The upper end of a satellite's board stack has to be tied to its shell, one piece at each side. The stack pushes with about 14 N on each piece at launch, in any direction.

Datum: the middle of the shell's ledge, on its underside; y runs along the ledge. The ledge is 1.5 mm thick and reaches from y −33 to 33. A 1.5 mm lid lies on it, and M3 x 8 countersunk screws come down through both at y = ±27.

Below are two posts in line with those screws. At one side of the satellite they stand at y = ±40, at the other at −36.2 and 37.5. Shims bring their seats to 7 mm below the datum. Under each seat an M3 x 16 pan-head screw passes 8.1 mm of shim, sleeve and board before it reaches its thread, which is 6 mm deep. The stack's height may be out by 1.5 mm either way, which the shims, 1.5 mm thick as drawn, take up. Four pieces a year.

The lid's screws must pull this piece up against the ledge, so it needs real threads: milled 6061-T6, 7 mm wide and 7 mm high, to fill the space between seat and ledge. The M3 holes at y = ±27 are tapped right through. After lid and ledge, 5 mm of each screw is left to engage.

The ends are stepped down to 3 mm. The post screws then reach 16 − 3 − 8.1 = 4.9 mm into their threads; through a full 7 mm end it would be only 0.9 mm. As the shims make up for the stack's height, the 4.9 mm becomes 3.4 to 6.4 mm. The threads are 6 mm deep, so on the highest stack an M3 x 16 bottoms 0.4 mm before it clamps the bar. Where a shim is peeled below 1 mm, an M3 x 14 must go in instead; it reaches 3.4 to 4.4 mm. The pan heads also stay below the bar's top.

The full-height part is 65 mm long, just inside the ledge's 66 mm. The whole bar is 87 mm, to reach the farther posts.

The two sides have different post spacings. Slots covering 36.2 to 40 mm at both ends let one shape serve either side. Their 3.4 mm width leaves 0.2 mm each way to line the bar up before it is tightened; lengthwise, the posts at ±40 mm allow no more than that either. It is chromated, so that it conducts.

CAD program (build123d, mm):

```python
"""Stack bar. Its ends are screwed down on two posts of the stack; two of the cover's screws draw its top up against the ledge.

z = 0 is its underside, on the posts' shims; the ledge's underside, the brief's datum, is at z = 7.
"""

from build123d import *

M3_CLEAR = 3.4
POST_X = 42.85  # PC/104; the cover's screws stand in line with the stack's posts
COVER_SCREW = (POST_X, 27)
POSTS = [(-POST_X, -40), (-POST_X, 40), (POST_X, -36.2), (POST_X, 37.5)]  # PC/104 holes
BAR_SIZE, BAR_STEP, BAR_END = (7, 87, 7), 32.5, 3  # one on each side ties two posts to the ledge and the cover; its ends are stepped down
BAR_SLOT = (min(abs(y) for x, y in POSTS), max(abs(y) for x, y in POSTS))  # so that it fits either side
LOW = (Align.CENTER, Align.CENTER, Align.MIN)


def span(u0, v0, u1, v1, r=0):
    """A rectangle between two corners, rounded by r."""
    with BuildSketch() as sketch:
        with Locations(((u0 + u1) / 2, (v0 + v1) / 2)):
            RectangleRounded(abs(u1 - u0), abs(v1 - v0), r) if r else Rectangle(abs(u1 - u0), abs(v1 - v0))
    return sketch.sketch


def bar_outline():
    return span(-BAR_SIZE[0] / 2, -BAR_SIZE[1] / 2, BAR_SIZE[0] / 2, BAR_SIZE[1] / 2, 1.5)


near, far = BAR_SLOT
with BuildPart() as bar:
    with BuildSketch():
        add(bar_outline())
        with GridLocations(0, near + far, 1, 2):
            SlotCenterToCenter(far - near, M3_CLEAR, rotation=90, mode=Mode.SUBTRACT)
    extrude(amount=BAR_END)
    Box(BAR_SIZE[0], 2 * BAR_STEP, BAR_SIZE[2], align=LOW)
    with GridLocations(0, 2 * COVER_SCREW[1], 1, 2):
        Cylinder(1.5, BAR_SIZE[2], align=LOW, mode=Mode.SUBTRACT)  # M3

result = bar.part
```
